The plunger turns a draw tube's pull into jaw movement. Depths are from the chuck's face, plunger forward.

1. It slides 16 mm in a 124 mm bore, between stops at 32 and 86 mm. Inside 33 mm radius, room runs forward to 21 mm.
2. It drives three hooks at 0, 120 and 240°: T-section 30 x 10.96 mm, web 16 mm with 1.5 mm fillets; inner faces 33 mm from the axis at 31 mm deep, leaning outward 13° rearward.
3. Pull or push 34 kN; 37 kN at each hook.
4. Behind it: 107.8 mm ring, face at 58 mm, six M8 screws on 90 mm, 20° either side of 60, 180 and 300°; nut pilot 64.6 mm, front at 45.7 mm.
5. Six M12 bolts on 133.4 mm, 15° either side of those angles.
6. A fixed 56.5 mm chip tube ends at 44 mm; keep it lapped.
7. 1,500 a year, greased.

Sliding under 37 kN at each hook needs a hard skin on a tough core, so this is a 20MnCr5 ring forging, turned, grooved on a tilted indexer, case hardened and ground.

The T-grooves are 31 mm wide with a 19.2 mm neck, and leave 0.02 mm at each bearing face of the hook. Drillings of 11.4 mm along both sides round the lip roots and let the grinding wheel run out. The lips thin to about 10 mm at the ring's seat and about 7 mm near the back edge.

The rim is 123.94 mm across and 38 mm long, which puts its back 16 mm from the rear stop. Six 14 mm flutes clear the bolts by 1 mm. A groove round the rim spreads grease in the bore.

A sleeve reaches forward to 22 mm deep and still laps the chip tube by 6 mm at full pull. The M8 threads lie between the grooves.

The model, in CadQuery:

```python
"""Wedge plunger."""

import cadquery as cq
from math import cos, radians, sin, tan

JAWS = 3
JAW_ANGLES = [k * 360 / JAWS for k in range(JAWS)]
BETWEEN = 180 / JAWS
MID_ANGLES = [a + BETWEEN for a in JAW_ANGLES]
PLAY, BORE_PLAY = 0.04, 0.06  # of ground sliding fits and of the plunger
STROKE = 16
EDGE = 0.5
BODY_L = 91
RECESS_Z = -86
BORE_D, BORE_Z = 124, -32  # the bolt holes break into it
BOLT_CIRCLE = 133.4
BOLT_ANGLES = [a + side * 15 for a in MID_ANGLES for side in (-1, 1)]
PITCH = {5: 0.8, 6: 1, 8: 1.25, 10: 1.5, 12: 1.75}
CORE = {5: 4.2, 6: 5, 8: 6.8, 10: 8.5, 12: 10.2}
POINT = 118
MASTER_IN = 33
WEDGE = 13  # degrees from the axis
SLOPE = tan(radians(WEDGE))
HOOK_W = 30
HOOK_T = 11
HOOK_ROOT = -31
WEB_W = 16
LIP_R = 1.5
GROOVE_W, GROOVE_NECK, MOUTH = HOOK_W + 1, WEB_W + 2 * LIP_R + 0.2, 2
ROOT_D, ROOT_Y = HOOK_T + 0.4, 16  # drillings round both sides of each groove and let the wheel run out
WEDGE_FLOOR = cq.Plane((MASTER_IN, 0, HOOK_ROOT), xDir=(SLOPE, 0, -1), normal=(1, 0, SLOPE))
PLUNGER_D, PLUNGER_BACK = BORE_D - BORE_PLAY, RECESS_Z + STROKE
FLUTE_D = 14  # six flutes in its rim clear the mounting bolts
SLEEVE_Z, SLEEVE_GAP = -22, 0.5  # its conical sleeve laps the chip tube, just under the grooves' floors
OIL_Z, OIL_R, OIL_DEPTH = -50, 1.5, 0.6  # a groove carries grease from the wedges round the bore
NUT_FRONT = -45.5
PILOT_D = 65
PILOT_R = 1.2
RING_D = 108
RING_FRONT = -58
RING_CIRCLE = 90
RING_M = 8
RING_DEPTH = 13
RING_ANGLES = [a + side * 20 for a in MID_ANGLES for side in (-1, 1)]
TUBE_D = 57


def on_circle(d, angles):
    return [(d / 2 * cos(radians(a)), d / 2 * sin(radians(a))) for a in angles]


def wedge_x(z, above=0):
    """Distance from the axis of a wedge face that lies so far above the groove's floor."""
    return MASTER_IN + (HOOK_ROOT - z) * SLOPE + above / cos(radians(WEDGE))


def drill_point(d):
    return d / 2 / tan(radians(POINT / 2))


def drilled(m, depth):
    """Depth of the tap drill's tip for a blind thread."""
    return depth + 2.5 * PITCH[m] + drill_point(CORE[m])


def tapped_hole(m, depth):
    """A blind threaded hole that runs up from the origin."""
    core, tip = CORE[m], drilled(m, depth)
    return (
        cq.Workplane("XZ")
        .polyline([(0, 0), (m / 2, 0), (m / 2, depth), (core / 2, depth),
                   (core / 2, tip - drill_point(core)), (0, tip)])
        .close()
        .revolve(360, (0, 0, 0), (0, 1, 0))
    )


def rims(d, *heights):
    """Picks the circular edges of that diameter at those heights."""
    return lambda e: (e.geomType() == "CIRCLE" and abs(2 * e.radius() - d) < 1e-3
                      and any(abs(e.Center().z - z) < 1e-3 for z in heights))


sleeve = [(wedge_x(z, -SLEEVE_GAP), z) for z in (BORE_Z, SLEEVE_Z)]
plunger = (
    cq.Workplane("XZ")
    .polyline([(TUBE_D / 2, SLEEVE_Z), (TUBE_D / 2, NUT_FRONT), (PILOT_D / 2, NUT_FRONT),
               (PILOT_D / 2, RING_FRONT), (RING_D / 2, RING_FRONT), (RING_D / 2, PLUNGER_BACK),
               (PLUNGER_D / 2, PLUNGER_BACK), (PLUNGER_D / 2, BORE_Z), *sleeve])
    .close()
    .revolve(360, (0, 0, 0), (0, 1, 0))
)
plunger = plunger.edges().filter(rims(PILOT_D, NUT_FRONT)).fillet(PILOT_R)
plunger = plunger.edges().filter(rims(RING_D, RING_FRONT)).fillet(EDGE)
plunger = plunger.edges().filter(rims(2 * sleeve[0][0], BORE_Z)).fillet(EDGE)
plunger = plunger.edges().filter(rims(PLUNGER_D, BORE_Z, PLUNGER_BACK)).chamfer(2 * EDGE)
plunger = plunger.edges().filter(rims(PILOT_D, RING_FRONT)).chamfer(EDGE)
plunger = plunger.edges().filter(rims(TUBE_D, SLEEVE_Z)).chamfer(EDGE)

oil_groove = (
    cq.Workplane("XZ")
    .moveTo(PLUNGER_D / 2 + OIL_R - OIL_DEPTH, OIL_Z)
    .circle(OIL_R)
    .revolve(360, (0, 0, 0), (0, 1, 0))
)
plunger = plunger.cut(oil_groove)

# Inclined T-grooves, with round roots under their lips and a chamfer at their mouths
across = cq.Plane(WEDGE_FLOOR.toWorldCoords((0, 0, -PLAY / 2)), xDir=WEDGE_FLOOR.zDir, normal=WEDGE_FLOOR.xDir)
groove_section = (
    cq.Sketch()
    .push([(HOOK_T / 2, 0)])
    .rect(HOOK_T, GROOVE_W)
    .reset()
    .push([(BORE_D / 4, 0)])
    .rect(BORE_D / 2, GROOVE_NECK)
    .reset()
    .push([(HOOK_T / 2, ROOT_Y), (HOOK_T / 2, -ROOT_Y)])
    .circle(ROOT_D / 2)
    .reset()
    .clean()
)
groove = cq.Workplane(across).placeSketch(groove_section).extrude(BODY_L)
mouth = (
    cq.Workplane("XY", origin=(wedge_x(BORE_Z, HOOK_T) - MOUTH, 0, BORE_Z))
    .slot2D(HOOK_W + 4 * MOUTH, 4 * MOUTH, 90)
    .extrude(-1.5 * MOUTH, taper=45)
)
for a in JAW_ANGLES:
    plunger = plunger.cut(groove.rotate((0, 0, 0), (0, 0, 1), a))
    plunger = plunger.cut(mouth.rotate((0, 0, 0), (0, 0, 1), a))

plunger = (
    plunger.copyWorkplane(cq.Workplane("XY", origin=(0, 0, BORE_Z)))
    .pushPoints(on_circle(BOLT_CIRCLE, BOLT_ANGLES))
    .hole(FLUTE_D)
)

ring_hole = tapped_hole(RING_M, RING_DEPTH)
for x, y in on_circle(RING_CIRCLE, RING_ANGLES):
    plunger = plunger.cut(ring_hole.translate((x, y, RING_FRONT)))

result = plunger
```
